A laser scanner and two lamps must be held on the flat nose of a sewer drone, in spray that has to run off again. Measured from the scanner's axis, the nose offers four M3 screws from inside at x ±17, 5 mm above and 7.5 mm below, and a 9 mm cable hole in the middle. The scanner's case is 44 x 44 mm with four M3 threads, 7 mm deep, on a 32 mm square and two 3 mm locating holes at x ±17; it weighs 130 g with its head, its centre of mass is about 23 mm ahead of its back, and a hard landing makes that 33 N. The lamps, 16 x 32 mm and 8.5 mm high over their screws, sit at x ±34, 6 mm below the axis, on two M2 screws 25 mm apart, with wires leaving 5.5 mm below their middles. Yearly need: 30.

The scanner can only be screwed from behind, and the hull's screws also come from behind. So the piece is a thick frame that is fitted to the scanner first and to the nose second. Printed PA12 gives the frame, wings and pegs in one piece without tooling.

The frame is 44 mm square and 14 mm thick. The scanner's screws sit in 10 mm deep counterbores and clamp 4 mm of plastic. Four brass inserts take the hull's screws. In the landing 33 N x 37 mm = 1.2 N m pries at the nose, about 17 N on each upper insert.

Two 2.8 mm pegs locate the scanner. A 22 x 34 mm window passes its cable, and a 4 mm hole drains the window's floor.

The wings are 4 mm thick, with M2 inserts and wire holes. The lamps end 12.5 mm from the nose, so they stay behind the scanner's back. Fillets of 3.5 mm join the wings' upper edges to the frame.

CAD program (build123d, mm):

```python
"""Scanner bracket. A frame for the scanner with a wing for a lamp on each side; its back is z = 0."""

from build123d import *

SIDES = (1, -1)
Y = Vector(0, 1, 0)
Z = Vector(0, 0, 1)
BASE = (Align.CENTER, Align.CENTER, Align.MIN)
CUT = Mode.SUBTRACT
M3_CLEAR = 3.4
M3_INSERT, M2_INSERT = (4, 5.5), (3, 4.5)  # diameter and depth of the hole
SCANNER_W = 44
SCANNER_HOLES = 32
BRACKET_W, BRACKET_T, WING_T, WING_H = 84, 14, 4, 32
WING_V = (WING_H - SCANNER_W) / 2  # the wings' middle, from the scanner's axis
BRACKET_WINDOW = (22, 34)
BRACKET_WINDOW_V = 0
BRACKET_R = 4
BRACKET_DRAIN_D = 4  # from the window's floor
BRACKET_SCREWS = [(i * 17, v) for i in SIDES for v in (-7.5, 5)]
SCANNER_PEGS, SCANNER_PEG_D, SCANNER_PEG_H = [(i * 17, 0) for i in SIDES], 3, 3
SCANNER_SCREW_SEAT = BRACKET_T - 4
COUNTERBORE_D = 6.5
WING_FILLET = 3.5
LAMP_X = 34
LAMP_HOLES = 25
LAMP_WIRE_V = -5.5
LAMP_WIRE_D = 5.5


def facing(at, out, across=None):
    """A place whose z points along out."""
    return Plane(origin=at, z_dir=out, x_dir=across).location


def rod(at, way, d, length, mode=Mode.ADD):
    """A boss, or with CUT a hole, from at along way."""
    with Locations(facing(at, way)):
        Cylinder(d / 2, length, align=BASE, mode=mode)


def slab(size, r, z0, z1, centre=(0, 0), mode=Mode.ADD):
    """A plate with round corners between two heights."""
    with BuildSketch(Plane.XY.offset(z0)) as outline:
        with Locations(centre):
            RectangleRounded(*size, r)
    extrude(outline.sketch, amount=z1 - z0, mode=mode)


SCANNER_SCREWS = [(i * SCANNER_HOLES / 2, j * SCANNER_HOLES / 2) for i in SIDES for j in SIDES]
WING_HOLES = [(i * LAMP_X, WING_V + j * LAMP_HOLES / 2) for i in SIDES for j in SIDES]
WING_WIRE_HOLES = [(i * LAMP_X, WING_V + LAMP_WIRE_V) for i in SIDES]

with BuildPart() as bracket:
    with BuildSketch() as outline:
        RectangleRounded(SCANNER_W, SCANNER_W, BRACKET_R)
        with Locations((0, WING_V)):
            RectangleRounded(BRACKET_W, WING_H, BRACKET_R)
        fillet([v for v in outline.vertices() if abs(abs(v.X) - SCANNER_W / 2) + abs(v.Y - WING_V - WING_H / 2) < 0.01], WING_FILLET)
    extrude(amount=WING_T)
    slab((SCANNER_W, SCANNER_W), BRACKET_R, WING_T, BRACKET_T)
    slab(BRACKET_WINDOW, BRACKET_R, 0, BRACKET_T, (0, BRACKET_WINDOW_V), CUT)
    rod((0, 0, BRACKET_T / 2), -Y, BRACKET_DRAIN_D, SCANNER_W / 2, CUT)
    for x, y in SCANNER_SCREWS:
        rod((x, y, 0), Z, M3_CLEAR, BRACKET_T, CUT)
        rod((x, y, 0), Z, COUNTERBORE_D, SCANNER_SCREW_SEAT, CUT)
    for x, y in BRACKET_SCREWS:
        rod((x, y, 0), Z, *M3_INSERT, CUT)
    for x, y in SCANNER_PEGS:
        rod((x, y, BRACKET_T), Z, SCANNER_PEG_D - 0.2, SCANNER_PEG_H)
    for x, y in WING_HOLES:
        rod((x, y, 0), Z, M2_INSERT[0], WING_T, CUT)
    for x, y in WING_WIRE_HOLES:
        rod((x, y, 0), Z, LAMP_WIRE_D, WING_T, CUT)

result = bracket.part
```
